Near a robot's elbow, two cables of 16 and 12 mm run side by side through a milled pocket in the arm's iron casting and must not chafe on its edges. The pocket is 36 mm long in the cables' direction, 52 wide and 53 deep, with 11 mm corners; a flat cap closes its mouth. At one end the cables come out of the arm's hollow, under a roof 37 mm above the pocket's floor; at the other they go on into an open dish under the same cap. A hand window of 62 × 76 mm leads into the hollow close to the pocket. From the pocket's floor and middle, the cables' axes lie 25 mm up, at 7 mm to one side and 9 mm to the other. They turn about their own axes as the elbow moves, so they may not be gripped. They are already in place, with plugs on, when this piece is fitted. 40 robots a year take one each.

The piece fills the pocket as a loose block of two like halves, together 35 × 50 × 52 mm. It has 1 mm of play along and in height and 2 mm across, and the cap keeps it in, so it has no screws. With no play in height, a print 0.3 mm too tall would keep the cap off its seat. Two printed halves together can be 0.6 mm too tall, and at 52 mm that still leaves 0.4 mm.

The lower half needs the play across. It comes in from the hollow, which ends 10 mm inside the pocket. There the pocket's corners narrow the way to 51.9 mm, or to 50.5 mm if the hollow is cast 3 mm short.

The cables together are 30 mm wide and up to 16 high. Their eye is 32 × 19, which leaves them free to turn. Its middle lies 26 mm up, at half the block's height, so that the halves can be alike. That is 1 mm above the cables' axes, and still leaves 0.5 mm under the thicker cable. Toward both ends it opens by 3 to 4 mm all round, with a curve of 16 mm radius, so a cable that leaves at an angle lies on a round surface and not on an edge.

Because the plugs can't be threaded through, the block is split at the middle of the eye. Both halves are the same piece, and the upper one is turned over about the cables' direction.

A single block, with an eye 17 mm high at the cables' axes and a 16 mm slot from there to the top, couldn't be fitted. Its solid bottom, 16.5 mm thick, belongs under the cables but fills the pocket and can't pass them, and the roof at the hollow's end keeps them from being lifted out of its way. The slot would also leave two sharp edges along the eye, 0.5 mm from the thicker cable.

Instead, the lower half goes in through the hand window and slides under the cables, and the upper half drops over them from the mouth. The joint's edges along the eye are broken by 0.5 mm. A peg 4 mm thick and 5 mm long on each side of the eye, 21 mm from the middle, ties the halves together, or one could slip into the hollow and the other into the dish. Each half has a peg on one side and a hole for the other's peg on the other. The lower half's peg reaches 31 mm up, so it passes under the roof. The holes are 5 mm wide, which leaves room for the print's errors.

The halves could be moulded, but 80 a year don't pay for the mould. Printed in PA12 powder they need no tool, and the nylon is smooth and tough enough for slow rubbing.

The model, in build123d, is one half, as it lies under the cables. Each robot takes two:

```python
"""Fairlead, drawn from the middle of the pocket's floor, with x along the cables. It keeps two cables off the pocket's edges, and lets them turn.

It consists of two like halves, so that it can be fitted round the cables. This is the lower one; the upper one is the same piece, turned over about x. The cap keeps them in.
"""

import math
from build123d import *

ARM_TOP = 166
ARM_THROAT = (36, 52, 11)
FAIRLEAD_EYE, FAIRLEAD_LIP, FAIRLEAD_PLAY = (32, 19), 4, (1, 2, 1)  # play: along, across and in height
FAIRLEAD_BREAK = 0.5  # on the joint's edges along the eye
FAIRLEAD_PEG, FAIRLEAD_PEG_HOLE, FAIRLEAD_PEG_AT = (4, 5), (5, 6), 21  # diameter and length, diameter and depth, and distance from the middle
J3_SLEEVE_SEAT = 113
WAYS = {"+X": (1, 0, 0), "-X": (-1, 0, 0), "+Y": (0, 1, 0), "-Y": (0, -1, 0), "+Z": (0, 0, 1), "-Z": (0, 0, -1)}


def side(way, x=0, y=0, z=0):
    """The plane through a point that looks along an axis."""
    return Plane((x, y, z), WAYS["+Y" if "X" in way else "+X"], WAYS[way])


def linked(bends):
    """A face bounded by arcs (three points) and sharp corners (one point), with straight lines between them."""
    edges = []
    for bend, following in zip(bends, bends[1:] + bends[:1]):
        if len(bend) == 3:
            edges.append(Edge.make_three_point_arc(*bend))
        if (bend[-1] - following[0]).length > 1e-6:
            edges.append(Edge.make_line(bend[-1], following[0]))
    face = Face(Wire(edges))
    return face if face.normal_at().Z > 0 else linked([bend[::-1] for bend in bends[::-1]])


def rounded(corners):
    """A polygon through (x, y, corner radius)."""
    points, bends = [Vector(x, y) for x, y, _ in corners], []
    for k, (point, (_, _, radius)) in enumerate(zip(points, corners)):
        back, on = (points[k - 1] - point).normalized(), (points[(k + 1) % len(points)] - point).normalized()
        if radius:
            half = math.radians(back.get_angle(on)) / 2
            leg, rise = radius / math.tan(half), radius / math.sin(half) - radius
            bends.append([point + back * leg, point + (back + on).normalized() * rise, point + on * leg])
        else:
            bends.append([point])
    return linked(bends)


def oblong(x0, x1, y0, y1, radius=0):
    return rounded([(x0, y0, radius), (x1, y0, radius), (x1, y1, radius), (x0, y1, radius)])


def centred(width, height, radius=0, x=0, y=0):
    return oblong(x - width / 2, x + width / 2, y - height / 2, y + height / 2, radius)


def prism(sketch, z0, z1, plane=Plane.XY, mode=Mode.ADD):
    extrude(plane.offset(z0) * sketch, z1 - z0, dir=plane.z_dir, mode=mode)


def spun(profile, plane=Plane.XY, mode=Mode.ADD):
    """Revolves a profile of (radius, height, corner radius) about the plane's normal."""
    revolve(plane * (Plane.XZ * rounded(profile)), Axis(plane.origin, plane.z_dir), mode=mode)


def waisted(half, middle=0):
    """An outline along x that opens by the lip toward both ends."""
    end, lip = ARM_THROAT[0] / 2, FAIRLEAD_LIP
    return rounded([(way * x, middle + way * y, radius) for way in (1, -1) for x, y, radius in ((end, half + lip, 0), (end - 2 * lip, half, 4 * lip), (2 * lip - end, half, 4 * lip), (-end, half + lip, 0))])


(length, width, corner), (eye_width, eye_height) = ARM_THROAT, FAIRLEAD_EYE
height = ARM_TOP - J3_SLEEVE_SEAT - FAIRLEAD_PLAY[2]  # of both halves
level = height / 2  # of the joint and the eye's middle
with BuildPart() as fairlead:
    prism(centred(length - FAIRLEAD_PLAY[0], width - FAIRLEAD_PLAY[1], corner), 0, height)
    with BuildPart(mode=Mode.SUBTRACT):
        for way in (-1, 1):
            end, r, lip = length / 2, eye_height / 2, FAIRLEAD_LIP
            spun([(0, -end, 0), (r + lip, -end, 0), (r, 2 * lip - end, 4 * lip), (r, end - 2 * lip, 4 * lip), (r + lip, end, 0), (0, end, 0)], side("+X", 0, way * (eye_width - eye_height) / 2, level))
        prism(waisted(r, level), (eye_height - eye_width) / 2, (eye_width - eye_height) / 2, Plane.XZ)
    # The joint's edges are broken, and the upper half is cut away.
    bevel = Solid.make_loft([Pos(0, 0, level + rise) * waisted(eye_width / 2 + FAIRLEAD_BREAK + rise).outer_wire() for rise in (-1, 1)], ruled=True)
    add(bevel, mode=Mode.SUBTRACT)
    prism(centred(length, width), level, height + 1, mode=Mode.SUBTRACT)
    # A peg on one side and a hole on the other fit those of the same piece turned over.
    for way, (d, reach), mode in (("+Z", FAIRLEAD_PEG, Mode.ADD), ("-Z", FAIRLEAD_PEG_HOLE, Mode.SUBTRACT)):
        spun([(0, -1, 0), (d / 2, -1, 0), (d / 2, reach, 1), (0, reach, 0)], side(way, 0, WAYS[way][2] * FAIRLEAD_PEG_AT, level), mode)

result = fairlead.part
```
